Lower body of a 1.4 kg camera drone; 20,000 a year, flown dry at 0 to 40 °C. Millimetres from the floor under its centre: x left, y aft, z up.

- Canopy: rim z 160, nose 165; y −138 to 114; 131 wide. M3 screws (±12,−101), (±41,−32), (±38,38), seats z 166.
- Four arms: 50x31.5, z 120 to 151.5, swept 28°, ending at x ±27; screws (±32,±76). Each lifts 8 N, 180 outboard; a centre frame at z 151.5, with two screws into each arm's top, ties the arms together and shares this bending with the hull.
- Battery tray: z 121.5, screws (±27.4,±39); 55 N down.
- Legs: z 115, screws x ±22, y −85±5.5 and 55±5.5.
- Camera mount: z 112, screws (±32,±14).
- Gimbal board: z 123.5, holes 28x36 about y −73; plugs from below, 42x11 at y −66.
- Transmitter: z 140, screws (±12.5,−113); needs air.
- Lamp: 10.8 across, y 74.
- Antenna plugs: (38,−85), (−38,55).
- Tail door: 47x28; 2 mm pin at y 116.2, z 154.4.

One piece has to locate nearly everything, so I mould it in PC-ABS: tough, and able to form every boss in one shot. Walls are 1.5 mm, with 0.75 mm radii in their inside corners.

The arm openings widen straight outward, so side slides can leave them. Inside, each arm butts on a 1.3 mm rib tied to its screw boss, which sets how far it goes in.

The canopy screws enter from below through 9 mm tubes and bear on 2.5 mm of plastic. Small ribs stand 3 mm above the seam to hold the canopy's edge in line.

Tray, leg and camera-mount bosses take M3 heat-set inserts, as those joints get reopened. Two 1.2 mm ribs at x ±12 carry the tray's floor, so the 55 N does not rest on four bosses alone.

Three slots in the chin feed air to the transmitter. The door's hinge lugs are drilled 1.98 mm, to grip the 2 mm pin.

CAD program (FreeCAD, mm):

```python
"""Hull."""

import math
import FreeCAD as App
import Part
from FreeCAD import Vector

WALL = 1.5
DRAFT = 1
FINE_DRAFT = 0.6
INSIDE_R, ROOT_R = WALL / 2, 0.5  # inside corners between walls, and the roots of ribs and bosses
M3_CLEAR = 3.4
M3_HEAD_ROOM = 6.4
INSERT_SEAT = 3.9
INSERT_HOLE = 5.5
INSERT_BOSS = 8
PILOT = 1.7
TAPPING_BOSS = 4.6
SIDES = (1, -1)


def tan(degrees):
    return math.tan(math.radians(degrees))


def polar(radius, degrees):
    return radius * math.cos(math.radians(degrees)), radius * math.sin(math.radians(degrees))


def both(*points):
    """The points and their mirror images across the centre plane."""
    return [(s * p[0], *p[1:]) for p in points for s in SIDES]


DIAGONAL, DIAGONAL_ANGLE, SWEEP = 500, 40, 28
MOTOR_X, MOTOR_Y = polar(DIAGONAL / 2, DIAGONAL_ANGLE)
ROTORS = [(-1, -1), (1, 1), (1, -1), (-1, 1)]  # front right and rear left turn counter-clockwise, front left and rear right clockwise
BELLY = 115
SEAM = 160
BAND_FOOT = 159
BODY_ROWS = [(-146, 39, 38, 30, 28, 176, 176.5), (-123, 47, 45.5, 38, 35, 183, 187), (-98, 54.5, 53, 44, 41, 187, 196), (-70, 60.5, 58.5, 47, 45, 190, 202.5),
             (-36, 64.5, 60, 47, 46, 192.5, 205.5), (0, 65.5, 58, 46, 44, 191.5, 204), (32, 63, 53, 44.5, 40, 188.5, 199), (64, 55.5, 45, 40, 33.5, 184, 191),
             (92, 43.5, 37, 33.5, 26, 178.5, 182.5), (120, 27, 26, 24.5, 16, 170, 172)]
NOSE = (32, -138, 165)
NOSE_CHEEK = (46, -123, SEAM)
CHIN = (29, -133, 141)
CHIN_CHEEK = (45, -119, 141)
THROAT = (33, -109.5, BELLY)
TAIL = 114
TAIL_DRAFT = 2
TAIL_RISE_FROM = 86
TAIL_RISE = 8
INTAKE_Y, INTAKE_PITCH, INTAKE_W, INTAKE_L = -124, 3, 1, 36
CANOPY_SCREWS, CANOPY_BOSS_Z, CANOPY_WEB, CANOPY_TUBE = both((12, -101), (41, -32), (38, 38)), 166, 2.5, 9
SIDE_TABS, NOSE_TAB_X, TAB_T, TAB_DEPTH, TAB_RISE = (-48, 0, 24), 18, 1.2, 3, 3
ARM_TOP, ARM_BOTTOM, ARM_FLAT = 151.5, 120, 0.22
ARM_SPLIT = 140.5  # arm and pod are two shells that meet along the arm's crease
ARM_ROWS = [(-204, 25, ARM_TOP, ARM_BOTTOM), (-148, 25, ARM_TOP, ARM_BOTTOM), (-8, 12, 147.5, 129)]
ARM_ROOT_X, ARM_BOLT, ARM_STOP = 27, -180.5, (1.3, 10, 5)  # the root butts on a rib of the hull: thickness, length, rise
LEG_YS = (-85, 55)
LEG_SCREW_X = 22
LEG_SCREW_Y = 5.5
ANTENNA_X = 38
ANTENNA_PLUG_HOLE = 4.5
HANGER_TOP = 102
DAMPER_GAP = 7
PLATE_T = 1.5
PLATE_SCREWS = both((32, -14), (32, 14))
WELL, WELL_Y = (42, 11), -66  # the gimbal's plugs go into the gimbal board from outside, in a well of the belly
STATUS_Y = 74
STATUS_LENS = 10.8
TRAY_Z = 121.5
TRAY_SCREWS = both((27.4, -39), (27.4, 39))
HINGE_Z = 154.5
HINGE_OUT = 2.4
HINGE_SEAT = 1.98
HINGE_LUG = (8, 12)
DOOR_X = 23.5
DOOR_TOP = -4
DOOR_SILL = -31.8
GIMBAL_BOARD_Y = -73
GIMBAL_BOARD_Z = 123.5
GIMBAL_BOARD_GRID = (28, 36)
VIDEO_Z = 140
VIDEO_SCREWS = both((12.5, -113))
PLATE_Z = HANGER_TOP + PLATE_T + DAMPER_GAP
ARM_BOLTS = [(sx * (MOTOR_X + polar(ARM_BOLT, SWEEP)[0]), sy * (MOTOR_Y + polar(ARM_BOLT, SWEEP)[1])) for sx, sy in ROTORS]
ANTENNA_LEGS = [(1, LEG_YS[0]), (-1, LEG_YS[1])]  # video in the front left leg, radio in the rear right
LEG_SCREWS = both(*[(LEG_SCREW_X, y + s * LEG_SCREW_Y) for y in LEG_YS for s in SIDES])
ARM_PLACES = [App.Placement(Vector(MOTOR_X, s * MOTOR_Y, 0), App.Rotation(Vector(0, 0, 1), s * SWEEP)) for s in SIDES]  # the left arms
XY = App.Placement()
XZ = App.Placement(Vector(0, 0, 0), App.Rotation(Vector(1, 0, 0), 90))
DOOR = (App.Placement(Vector(0, TAIL, SEAM), App.Rotation(Vector(1, 0, 0), -TAIL_DRAFT))
        * App.Placement(Vector(0, HINGE_OUT, HINGE_Z - SEAM), App.Rotation()))


def grid(size, centre=(0, 0)):
    return [(centre[0] + i * size[0] / 2, centre[1] + j * size[1] / 2) for i in SIDES for j in SIDES]


def rod(root, tip, d, draft=0.0):
    """A boss, pin or hole: d across at its tip, wider by its draft toward its root."""
    root = Vector(*root)
    way = Vector(*tip) - root
    if draft:
        return Part.makeCone(d / 2 + way.Length * tan(draft), d / 2, way.Length, root, way)
    return Part.makeCylinder(d / 2, way.Length, root, way)


def post(at, root, tip, d, draft=0.0):
    return rod((*at, root), (*at, tip), d, draft)


def rib(xs, ys, root, tip, draft=FINE_DRAFT, plane=XY):
    """A rib or pad with these limits at its tip, wider by its draft toward its root."""
    (x0, x1), (y0, y1) = sorted(xs), sorted(ys)
    rings = []
    for z, m in ((root, abs(tip - root) * tan(draft)), (tip, 0)):
        corners = [(x0 - m, y0 - m), (x1 + m, y0 - m), (x1 + m, y1 + m), (x0 - m, y1 + m), (x0 - m, y0 - m)]
        rings.append(Part.makePolygon([plane.multVec(Vector(x, y, z)) for x, y in corners]))
    return Part.makeLoft(rings, True, True)


def upright_rib(xs, ys, root, tip):
    """A rib that stands on the floor, as a wedge with flat faces."""
    (x0, x1), (y0, y1) = sorted(xs), sorted(ys)
    m = (tip - root) * tan(FINE_DRAFT)
    wedge = Part.makeWedge(x0 - m, root, -y1 - m, -y1, x0, x1 + m, tip, -y0 + m, -y0, x1)
    return wedge.rotated(Vector(0, 0, 0), Vector(1, 0, 0), 90)


def span(size, centre=0):
    return centre - size / 2, centre + size / 2


def bezier(points):
    curve = Part.BezierCurve()
    curve.setPoles([Vector(*p) for p in points])
    return curve.toShape()


def spline(points):
    curve = Part.BSplineCurve()
    curve.interpolate(points)
    return curve.toShape()


def eased(room):
    """The room inside a shell, with all its edges rounded but those of its mouth, the face at its top."""
    return room.makeFillet(INSIDE_R, [e for e in room.Edges if e.CenterOfMass.z < SEAM + 9.9])


def new_edges(edges, before, added):
    """Those of the edges where the added shapes meet the shape before, or each other."""
    old = []
    for e in before.Edges + [e for a in added for e in a.Edges]:
        box = e.BoundBox
        box.enlarge(0.01)
        old.append((box, e))
    found = []
    for e in edges:
        middle = e.valueAt((e.FirstParameter + e.LastParameter) / 2)
        vertex = Part.Vertex(middle)
        if not any(box.isInside(middle) and vertex.distToShape(o)[0] < 1e-3 for box, o in old):
            found.append(e)
    return found


def trimmed(facets, inset):
    """The room behind flat facets, each given by three points on its left half."""
    room, middle = Part.makeBox(200, 400, 130, Vector(-100, -200, 100)), Vector(0, 0, SEAM)
    for points in facets:
        for s in SIDES:
            a, b, c = (Vector(s * x, y, z) for x, y, z in points)
            normal = (b - a).cross(c - a)
            normal.normalize()
            if normal.dot(middle - a) < 0:
                normal = normal * -1
            if s > 0 or abs(normal.x) > 1e-6:
                place = App.Placement(a + normal * inset, App.Rotation(Vector(0, 0, 1), normal))
                behind = Part.makeBox(1000, 1000, 1000, Vector(-500, -500, 0))
                room = room.common(behind.transformed(place.toMatrix()))
    return room


def slope(k, column):
    a, b = BODY_ROWS[max(k - 1, 0)], BODY_ROWS[min(k + 1, len(BODY_ROWS) - 1)]
    return (b[column] - a[column]) / (b[0] - a[0])


def closed(y, curves):
    """A symmetric section from the Bezier curves of its left half."""
    left = [[(x, y, z) for x, z in curve] for curve in curves]
    right = [[(-x, y, z) for x, z in curve[::-1]] for curve in curves[::-1]]
    return Part.Wire([*[bezier(p) for p in left], Part.makeLine(Vector(*left[-1][-1]), Vector(*right[0][0])),
                      *[bezier(p) for p in right], Part.makeLine(Vector(*right[-1][-1]), Vector(*left[0][0]))])


def hull_body(inset):
    sections = []
    for k, (y, seam, knee, belly, *_) in enumerate(BODY_ROWS):
        half_height = (BAND_FOOT - BELLY) / 2
        lean = (knee - belly) / half_height
        x = seam - inset * math.hypot(1, slope(k, 1))
        top, foot = (x + 10 * tan(DRAFT), SEAM + 10), (x - tan(DRAFT), BAND_FOOT)
        edge = (belly - inset * (math.hypot(1, slope(k, 3), lean) - lean), BELLY + inset)
        sections.append(closed(y, [[top, foot], [foot, (knee - inset * math.hypot(1, slope(k, 2), lean / 2), BELLY + half_height), edge]]))
    facets = [(NOSE, CHIN, (0, *NOSE[1:])), (CHIN, THROAT, (0, *CHIN[1:])), (NOSE, NOSE_CHEEK, CHIN), (CHIN, THROAT, CHIN_CHEEK),
              ((0, TAIL, SEAM), (1, TAIL, SEAM), (0, TAIL - tan(TAIL_DRAFT), SEAM - 1)), ((0, TAIL_RISE_FROM, BELLY), (1, TAIL_RISE_FROM, BELLY), (0, TAIL_RISE_FROM + 1, BELLY + tan(TAIL_RISE)))]
    return Part.makeLoft(sections, True, False, False, 8).common(trimmed(facets, inset)).Solids[0]


OUTSIDE, THIRD_WALL, HALF_WALL, INSIDE = (hull_body(inset) for inset in (0, WALL / 3, WALL / 2, WALL))


def above_seam():
    """All that lies above the seam, which rises at the nose."""
    ahead = (2 * NOSE[1] - NOSE_CHEEK[1], 2 * NOSE[2] - SEAM)
    outline = [(-250, ahead[1]), ahead, NOSE_CHEEK[1:], (250, SEAM), (250, SEAM + 120), (-250, SEAM + 120), (-250, ahead[1])]
    return Part.Face(Part.makePolygon([Vector(-200, y, z) for y, z in outline])).extrude(Vector(400, 0, 0))


def seam_width(y):
    a, b = next((a, b) for a, b in zip(BODY_ROWS, BODY_ROWS[1:]) if b[0] >= y)
    return a[1] + (b[1] - a[1]) * (y - a[0]) / (b[0] - a[0])


def arm_flanks(x, half, height, side, inset):
    """The flanks of the arm's outline above (1) or below (-1) its crease."""
    w, h, flat = half - inset, abs(height - ARM_SPLIT) - inset, ARM_FLAT * half
    lean, fullness = (0.1, 0.64) if side > 0 else (0.04, 0.68)
    flank = [(w, 0), (w - lean * h, 0.6 * h), (fullness * w, h), (flat, h)]
    return [bezier([(x, s * y, ARM_SPLIT + side * z) for y, z in flank[::s]]) for s in SIDES]


def left_walls(body):
    """The surfaces that a level line can leave the body through on its left, below the band."""
    return [f.Surface for f in body.Faces if f.BoundBox.ZMin < BAND_FOOT - 1 and f.CenterOfMass.x > -1]


def arm_window(place, x, play, walls):
    """The side view, drawn at x, of where a left arm passes the hull's wall."""
    root, half, top, bottom = ARM_ROWS[0]
    way = place.Rotation.multVec(Vector(1, 0, 0))

    def through_wall(at):
        start = place.multVec(at)
        line = Part.LineSegment(start, start + way * 300)
        ys = []
        for surfaces in walls:
            hits = [Vector(p.X, p.Y, p.Z) for surface in surfaces for p in line.intersectCS(surface)[0]]
            ys.append(min(hits, key=way.dot).y)
        return Vector(x, max(ys) if at.y > 0 else min(ys), at.z)

    a, b = ([through_wall(p) for p in edge.discretize(7)] for edge in arm_flanks(root, half, top, 1, -play))
    d, c = ([through_wall(p) for p in edge.discretize(7)][::-1] for edge in arm_flanks(root, half, bottom, -1, -play))
    return Part.Wire([spline(a), Part.makeLine(a[-1], b[0]), spline(b), spline(c), Part.makeLine(c[-1], d[0]), spline(d)])


def arm_openings():
    """The hull's openings are drawn straight out to the sides, as their slides leave."""
    walls = [left_walls(OUTSIDE), left_walls(INSIDE)]
    openings = []
    for place in ARM_PLACES:
        opening = Part.makeLoft([arm_window(place, x, (x - ARM_ROOT_X) * tan(FINE_DRAFT), walls) for x in (ARM_ROOT_X, 100)], True, True)
        openings += [opening, opening.mirror(Vector(0, 0, 0), Vector(1, 0, 0))]
    return openings


def door_opening():
    draft, inside = TAIL_DRAFT + FINE_DRAFT, 2
    less = inside * tan(draft)
    return rib(span(2 * (DOOR_X - less)), (DOOR_SILL + less, DOOR_TOP - less), -1, HINGE_OUT + WALL + inside, draft, DOOR * XZ)


def intake_slots():
    return [rib(span(INTAKE_L - 4 * k), span(INTAKE_W, INTAKE_Y + k * INTAKE_PITCH), BELLY, CHIN[2], 0) for k in range(3)]


def seam_tabs():
    """Ribs that stand above the seam, just inside the canopy's wall."""
    stand, top = WALL + 0.3, SEAM + TAB_RISE
    tabs = []
    for s in SIDES:
        for y in SIDE_TABS:
            x = seam_width(y)
            tabs += [rib((s * (x - stand - TAB_DEPTH), s * (x - stand)), span(TAB_T, y), SEAM - 1, top),
                     rib((s * (x - stand - TAB_DEPTH), s * x), span(TAB_T, y), BELLY + 15, SEAM - 0.5).common(HALF_WALL)]
        xs, front, z = span(TAB_T, s * NOSE_TAB_X), NOSE[1] + stand + 1, NOSE[2] - 1
        tabs += [rib(xs, (front, front + TAB_DEPTH), z - 1, z + TAB_RISE),
                 rib(xs, (NOSE[1], front + TAB_DEPTH), CHIN[2] - 6, z - 0.5).common(HALF_WALL)]
    return tabs


def rounded_box(size, radius, root, tip, draft):
    """A drafted box of that size at its tip."""
    x, y = size[0] / 2 - radius, size[1] / 2 - radius
    rings = []
    for z, more in ((root, abs(tip - root) * tan(draft)), (tip, 0)):
        arcs = [Part.makeCircle(radius + more, Vector(i * x, j * y, z), Vector(0, 0, 1), turn, turn + 90)
                for i, j, turn in ((1, 1, 0), (-1, 1, 90), (-1, -1, 180), (1, -1, 270))]
        edges = []
        for arc, following in zip(arcs, arcs[1:] + arcs[:1]):
            edges += [arc, Part.makeLine(arc.valueAt(arc.LastParameter), following.valueAt(following.FirstParameter))]
        rings.append(Part.Wire(edges))
    return Part.makeLoft(rings, True, True)


def belly_well(grow, foot):
    return rounded_box([v + 2 * grow for v in WELL], 2 + grow, foot, GIMBAL_BOARD_Z - 0.3, DRAFT).translated(Vector(0, WELL_Y, 0))


def arm_stops():
    """A rib for each arm's root to butt on, tied to the boss of the arm's screw."""
    thick, length, rise = ARM_STOP
    ribs = []
    for (sx, _), (x, y) in zip(ROTORS, ARM_BOLTS):
        face = sx * (ARM_ROOT_X - 0.1)
        ribs += [upright_rib((face - sx * thick, face), span(length, y), BELLY + WALL / 2, ARM_BOTTOM + rise),
                 upright_rib((face - sx * thick / 2, x), span(length / 2, y), BELLY + WALL / 2, ARM_BOTTOM - 0.5)]
    return ribs


def hull_blank():
    """The hull before its side openings."""
    floor, board_holes = BELLY + WALL / 2, grid(GIMBAL_BOARD_GRID, (0, GIMBAL_BOARD_Y))
    hull = OUTSIDE.cut([above_seam(), eased(INSIDE)])
    hull = hull.fuse(seam_tabs()).removeSplitter()
    bosses = [*[post(at, floor, CANOPY_BOSS_Z, CANOPY_TUBE, FINE_DRAFT) for at in CANOPY_SCREWS],
              *[post(at, floor, TRAY_Z, INSERT_BOSS, DRAFT) for at in LEG_SCREWS + TRAY_SCREWS],
              *[post(at, floor, BELLY + 3.5, INSERT_BOSS, DRAFT) for at in PLATE_SCREWS],
              *[post(at, floor, GIMBAL_BOARD_Z, TAPPING_BOSS, DRAFT) for at in board_holes],
              *[post(at, floor, VIDEO_Z, TAPPING_BOSS, FINE_DRAFT).common(HALF_WALL) for at in VIDEO_SCREWS],
              *[rib(span(TAB_T, s * 12), (-44, TAIL_RISE_FROM - 2), floor, TRAY_Z) for s in SIDES], belly_well(TAB_T, floor)]
    before, hull = hull, hull.fuse(bosses).removeSplitter()
    hull = hull.makeFillet(ROOT_R, new_edges([e for e in hull.Edges if e.CenterOfMass.z > BELLY + WALL - 0.1], before, bosses))
    hull = hull.fuse([post(at, floor, PLATE_Z + PLATE_T, INSERT_BOSS, DRAFT) for at in PLATE_SCREWS]).removeSplitter()
    return hull.cut([*[post(at, BELLY - 1, CANOPY_BOSS_Z - CANOPY_WEB, M3_HEAD_ROOM, FINE_DRAFT) for at in CANOPY_SCREWS],
                     *[post(at, BELLY, CANOPY_BOSS_Z, M3_CLEAR) for at in CANOPY_SCREWS],
                     *[post(at, BELLY - 1, BELLY + INSERT_HOLE, INSERT_SEAT, FINE_DRAFT) for at in LEG_SCREWS],
                     *[post(at, TRAY_Z, TRAY_Z - INSERT_HOLE, INSERT_SEAT, FINE_DRAFT) for at in TRAY_SCREWS],
                     *[post(at, PLATE_Z + PLATE_T, PLATE_Z + PLATE_T + INSERT_HOLE, INSERT_SEAT, FINE_DRAFT) for at in PLATE_SCREWS],
                     *[post(at, GIMBAL_BOARD_Z, GIMBAL_BOARD_Z - 6, PILOT, FINE_DRAFT) for at in board_holes],
                     *[post(at, VIDEO_Z, VIDEO_Z - 10, PILOT - 0.1, FINE_DRAFT) for at in VIDEO_SCREWS],
                     post((0, STATUS_Y), BELLY - 1, BELLY + WALL + 1, STATUS_LENS + 0.2),
                     *[post((s * ANTENNA_X, y), BELLY - 1, BELLY + WALL + 0.5, ANTENNA_PLUG_HOLE) for s, y in ANTENNA_LEGS],
                     belly_well(0, BELLY - 1), *intake_slots()])


def hinge_lugs():
    lugs = []
    for s in SIDES:
        lug = rib((s * HINGE_LUG[0], s * HINGE_LUG[1]), span(2 * HINGE_OUT - 0.4), HINGE_OUT + 0.5, 0.4 - HINGE_OUT, 4, XZ)
        tip_edges = [e for e in lug.Edges if e.CenterOfMass.y > HINGE_OUT - 0.5 and e.BoundBox.XLength > 1]
        lugs.append(lug.makeChamfer(1.2, tip_edges).transformed(DOOR.toMatrix()))
    return lugs


drilled = True

hull = hull_blank()
hull = hull.cut([*arm_openings(), door_opening()])
bosses = [post(at, BELLY + WALL / 2, ARM_BOTTOM, CANOPY_TUBE - 0.4, DRAFT).common(THIRD_WALL) for at in ARM_BOLTS]
before, hull = hull, hull.fuse(bosses).removeSplitter()
hull = hull.makeFillet(ROOT_R, new_edges([e for e in hull.Edges if e.CenterOfMass.y < 0], before, bosses))  # the front bosses stand free; the rear ones run into the wall
for stop in arm_stops():
    hull = hull.fuse(stop)
for at in ARM_BOLTS:
    hull = hull.cut(post(at, BELLY - 1, ARM_BOTTOM - CANOPY_WEB, M3_HEAD_ROOM - 0.4))
    hull = hull.cut(post(at, BELLY, ARM_BOTTOM + 1, M3_CLEAR))
pin = rod((-20, 0, 0), (20, 0, 0), HINGE_SEAT).transformed(DOOR.toMatrix())
for lug in hinge_lugs():
    hull = hull.fuse(lug.cut(pin) if drilled else lug)

result = hull
Part.show(result)
```
